A robot arm stands on this plate, which leans 30° in the corner of a welded steel cabinet. Datum: the arm's axis on the mounting face, x level, y up the slope.

- Cabinet panels: inner faces at x = −136 and x = +300, and one that meets the mounting face at y = −130.5. The corner between the first and last has an inside radius of 4 mm. The worktop's edge is at y = +125.
- Arm foot: 245 mm across, six M10 bolts on a 210 mm circle, the first on +x, reaching 15 mm below the face. Two 8 mm pins on the same circle, at ±y.
- Connectors hang from the foot, up to 37 mm from the axis.
- Other arms have four M8 screws on circles of 132 or 170 mm, at 45°.
- Load: 850 N·m tilting, 738 N·m about the axis.
- Coolant runs over it.
- 300 a year.

The plate closes the corner, so its 436 × 255 mm outline follows the panels. S235 welds to them directly. Corners of 6 mm radius clear the bend.

I choose 20 mm of thickness. It gives the M10 bolts 15 mm of thread with some to spare. In bending, the longer side takes 850 × 300 / 436 = 585 N·m. The weakest section runs through the centre hole and both pin holes, 159 mm net, with a modulus of 10,600 mm³. That makes 55 MPa.

An 80 mm hole passes the connectors with 3 mm to spare. The pin holes are reamed to 7.98 mm, so that the pins press in and locate the foot.

The M8 threads for other arms are blind, 12 mm deep, so that unused ones do not leak into the cabinet. Eight further M8 threads lie outside the two circles. Laser cutting gives the outline; threads and pin holes follow.

CAD program (CadQuery, mm):

```python
"""Arm plate."""

from math import cos, radians, sin
import cadquery as cq

BASE_AT, BASE_TILT = (140, -243, 996), 30
PITCH = {3: 0.5, 4: 0.7, 5: 0.8, 6: 1, 8: 1.25, 10: 1.5, 12: 1.75}
PIN_PRESS = 7.98


def polar(radius, angles):
    return [(radius * cos(radians(a)), radius * sin(radians(a))) for a in angles]


def circle_of(radius, count, start=0):
    return polar(radius, [start + 360 * k / count for k in range(count)])


FOOT_BOLTS, FOOT_PINS = circle_of(105, 6), circle_of(105, 2, 90)  # six M10 on 210, two pins of 8
NOTCH_X, NOTCH_Y = 440, -135
PANEL_T = 4
ARM_PLATE_T = 20
SPARE_THREADS, SPARE_DEPTH = circle_of(66, 4, 45) + circle_of(85, 4, 45) + [(x, y) for x in (-110, 170, 260) for y in (-90, 90)] + polar(128, (-46, -33)), 12  # in the arm plate, for other arms
WALL_HALF = 356


def tapped(body, m, depth, points):
    """Blind threads down from the workplane, with the core hole running on under the tap."""
    return body.pushPoints(points).cboreHole(m - PITCH[m], m, depth, depth + 2 * PITCH[m])


along = lambda y: (y - BASE_AT[1]) / cos(radians(BASE_TILT))
part = (
    cq.Workplane("XY")
    .box(NOTCH_X - PANEL_T, along(NOTCH_Y) - along(-WALL_HALF), ARM_PLATE_T, centered=False)
    .translate((PANEL_T - BASE_AT[0], along(-WALL_HALF), -ARM_PLATE_T))
    .edges("|Z").fillet(6)
    .pushPoints([(0, 0)]).hole(80)
    .pushPoints(FOOT_BOLTS).hole(10)
    .pushPoints(FOOT_PINS).hole(PIN_PRESS)
)
part = tapped(part, 8, SPARE_DEPTH, SPARE_THREADS)

result = part
```
